This shaft drives the roll of a robot's wrist. Datum: the front face of its front bearing, forward positive.

- It meshes with a ring gear of 98 teeth, module 1.5, 88.5 mm from the shaft's axis; that ring's teeth lie from 31 to 43.
- Two more rings turn about the ring gear's axis beside the shaft: tip radius 66 from 3 to 15, and 70.5 from 17 to 29.
- Reduction at this mesh: 4.9.
- Bearings: two 6004 (20 × 42 × 12), at −12 to 0 and −110 to −98. The shaft goes in from the front.
- A drive tube of 20 mm ends at −158; a clamp coupling of 20 mm bore, 44 long, joins it.
- Torque: 23 N·m rated, 61 N·m peak, in both directions.
- 300 a year, running in grease.

A ratio of 4.9 to 98 teeth means 20 teeth, 33 mm over the tips. I cut them on the shaft itself, as a separate pinion would need a key or a press fit in very little room.

At peak the tooth force is 61 / 0.015 = 4.1 kN, or 4.3 with its radial part. It acts 43 mm ahead of the front bearing's middle, so the 20 mm journal bends with 4,300 × 43 / 785 = 236 MPa. That calls for 42CrMo4, hardened, which also suits the teeth.

Between bearing and teeth the shaft is 25 mm thick. This makes the shoulder for the bearing and still leaves 5.5 mm to the nearest ring. Behind it one diameter, ground to 20.01, runs to the tail, so both bearings go on from the same end and the coupling grips the rest. A circlip groove behind the rear bearing holds the shaft in.

The journal meets the shoulder in a radius of 0.5 mm. At peak the shaft bends there with 4,300 × 37 / 785 = 203 MPa, and a sharp corner would at least treble that, to over 600, where the steel bears about 550 turn after turn. The radius brings the stress down to about 450 MPa, and still clears the bearing's own corner of 0.6.

It is turned on a centre, since it is 199 mm long and slim, then hobbed.

CAD program (build123d, mm):

```python
"""Pinion shaft 4, along z with its teeth forward (+z). The front face of its front bearing lies at z = -132."""

from math import acos, atan2, cos, degrees, pi, radians, sin, tan
from build123d import *

FLANGE_X = 1620
SLANT = 35  # the wrist's two slanted joints


def polar(radius, angle, centre=(0, 0)):
    return centre[0] + radius * cos(radians(angle)), centre[1] + radius * sin(radians(angle))


def polygon(points):
    return Face(Wire.make_polygon([tuple(p) for p in points]))


def chamfered(profile):
    """The points of a turned section; a corner (radius, z, size) is chamfered."""
    points = []
    for before, here, after in zip(profile[-1:] + profile, profile, profile[1:] + profile[:1]):
        if len(here) == 2:
            points.append(here)
        else:
            points += [polar(here[2], degrees(atan2(p[1] - here[1], p[0] - here[0])), here) for p in (before, after)]
    return points


def section(profile):
    return Plane.XZ * polygon(chamfered(profile))


def ring(bore, outside, z0, z1, edge=0):
    return [(*p, edge) if edge and p[0] else p for p in ((bore / 2, z0), (outside / 2, z0), (outside / 2, z1), (bore / 2, z1))]


SPUR_BACKLASH, PRESSURE_ANGLE = {2.5: 0.02, 1.5: 0.01}, 20  # by module: each tooth is this many modules thin


def spur(module, teeth, bore):
    """A ring of involute teeth, one of them on +x."""
    pitch, angle = module * teeth / 2, radians(PRESSURE_ANGLE)
    base, root, tip = pitch * cos(angle), pitch - 1.25 * module, pitch + module
    start, flank = max(base, root), []
    for r in (start, (start + tip) / 2, tip):
        roll = acos(min(1, base / r))
        flank.append((r, degrees((pi / 2 - SPUR_BACKLASH[module]) * module / (2 * pitch) + tan(angle) - angle - tan(roll) + roll)))
    edges, foot = [], flank[0][1]
    for at in (360 * k / teeth for k in range(teeth)):
        rise, fall = [polar(r, at - half) for r, half in flank], [polar(r, at + half) for r, half in flank[::-1]]
        gap = [fall[-1], *([polar(root, at + foot), polar(root, at + 360 / teeth - foot)] if base > root else []), polar(start, at + 360 / teeth - foot)]
        edges += [Edge.make_three_point_arc(*rise), Edge.make_line(rise[-1], fall[0]), Edge.make_three_point_arc(*fall), *(Edge.make_line(a, b) for a, b in zip(gap, gap[1:]))]
    return Face(Wire(edges), [Wire.make_circle(bore / 2)])


def toothed(profile, module, teeth):
    """A turned blank whose largest diameter carries spur teeth."""
    tip, rim = max(p[0] for p in profile), module * (teeth / 2 - 1.25) - 0.4
    start, end = sorted(p[1] for p in profile if p[0] == tip)
    revolve(section([(min(p[0], rim), *p[1:]) for p in profile]), Axis.Z)
    extrude(Pos(0, 0, start) * spur(module, teeth, 2 * rim), end - start, dir=(0, 0, 1))


APEX, TOOL_FACE = 86, 72  # along a slanted axis to where the two cross; second joint to the tool face
WEDGE_LENGTH = 2 * APEX * cos(radians(SLANT))
WRIST_X = FLANGE_X - TOOL_FACE - WEDGE_LENGTH  # centre of the first slanted joint
RING_MODULE = 1.5
SHAFT_TEETH = 20
RING_WIDTH = 12
RING_BACK = {4: -101, 5: -115, 6: -129}
BEAM_FRONT = 1165
NOSE_FLOOR = WRIST_X - 132
SHAFT_D = 20
PINION_TAIL = BEAM_FRONT - 46 - WRIST_X
PINION_JOURNAL = SHAFT_D + 0.01  # k5
SHOULDER_FILLET = 0.5  # clears the front bearing's own corner of 0.6
SHAFT_GROOVE = (19, BEAM_FRONT - WRIST_X - 1.3, BEAM_FRONT - WRIST_X)  # DIN 471, shaft 20


def pinion_profile(axis):
    r, tip, shoulder, back = PINION_JOURNAL / 2, RING_MODULE * (SHAFT_TEETH / 2 + 1), NOSE_FLOOR - WRIST_X, RING_BACK[axis]
    return [(0, PINION_TAIL), (r, PINION_TAIL, 1), (r, shoulder), (12.5, shoulder), (12.5, back), (tip, back), (tip, back + RING_WIDTH), (0, back + RING_WIDTH)]


axis = 4

with BuildPart() as shaft:
    toothed(pinion_profile(axis), RING_MODULE, SHAFT_TEETH)
    shoulder = NOSE_FLOOR - WRIST_X
    corners = shaft.edges().filter_by(GeomType.CIRCLE).filter_by_position(Axis.Z, shoulder - 0.1, shoulder + 0.1)
    fillet(corners.sort_by(SortBy.RADIUS)[0], SHOULDER_FILLET)  # the inner of the shoulder's two edges
    revolve(section(ring(SHAFT_GROOVE[0], 30, *SHAFT_GROOVE[1:])), Axis.Z, mode=Mode.SUBTRACT)

result = shaft.part
```
